- One of two short walls that keep a drawer's contents away from the basin's trap, which hangs down into the drawer.
- Datum: the drawer box's lower front edge at its middle, drawer shut.
- The trap is 62 mm in diameter, centred 211 mm back. It needs at least 10 mm of clearance as the drawer slides.
- The box's base, top face 21 mm up, is cut away for 60 mm each side of the middle. The wall stands on what remains.
- In front, a cross wall has its rear face 160 mm back. Behind, the box's back has its inner face at 292 mm and begins 60 mm from the middle.
- The box is 140 mm high.
- Bottles lean on the wall; it carries no weight.
- Damp air, possible drips.
- Two per unit: 6,000 a year.

Standing flush with the cut edge of the base, the wall passes the trap at 60 − 31 = 29 mm. The drawer slides parallel to it, so that gap stays the same all the way.

The neighbours give a length of 132 mm and a height of 119 mm, level with the box's top. I choose 15 mm moisture-resistant MDF, thick enough to take 6 mm dowels in its ends with 4.5 mm of board each side. It is sawn, bored in a jig and lacquered against drips.

Each end has two dowel holes, 20 mm deep and 64 mm apart. Two dowels stop the wall from twisting when bottles lean on it. The pair is centred on the height, so the board is the same either way up and either way round. Left and right walls are then one part, and it cannot be fitted wrongly.

The lower edge is glued to the base.

The part in FreeCAD (millimetres):

```python
"""Recess side.

x = 0 is the middle of the wall's thickness, which stands 67.5 to the left or right of the drawer's middle.
y runs back and z up from the brief's datum.
"""

import FreeCAD as App
import Part
from FreeCAD import Vector

BOARD, THICK_BOARD = 15, 18
DOWEL_D, DOWEL_L, DOWEL_IN_FACE = 6, 30, 11
EDGE_DEPTH = DOWEL_L - DOWEL_IN_FACE + 1
RUNNER_L = 320
BOX_L = RUNNER_L - 10
BOX_H = 140
BOX_REAR = BOX_L - THICK_BOARD
BASE_T = 9
BASE_Z = 12
WALL_Z = BASE_Z + BASE_T
BOX_DOWELS = tuple((WALL_Z + BOX_H) / 2 + s for s in (-32, 32))
RECESS_Y = 160


def rounds(y, d, length, direction):
    """Flat-bottomed holes that start at the dowel heights on the end at y."""
    return [Part.makeCylinder(d / 2, length, Vector(0, y, z), direction) for z in BOX_DOWELS]


board = Part.makeBox(
    BOARD, BOX_REAR - RECESS_Y, BOX_H - WALL_Z, Vector(-BOARD / 2, RECESS_Y, WALL_Z)
)
board = board.cut(
    rounds(RECESS_Y, DOWEL_D, EDGE_DEPTH, Vector(0, 1, 0))
    + rounds(BOX_REAR, DOWEL_D, EDGE_DEPTH, Vector(0, -1, 0))
)

result = board
Part.show(result)
```
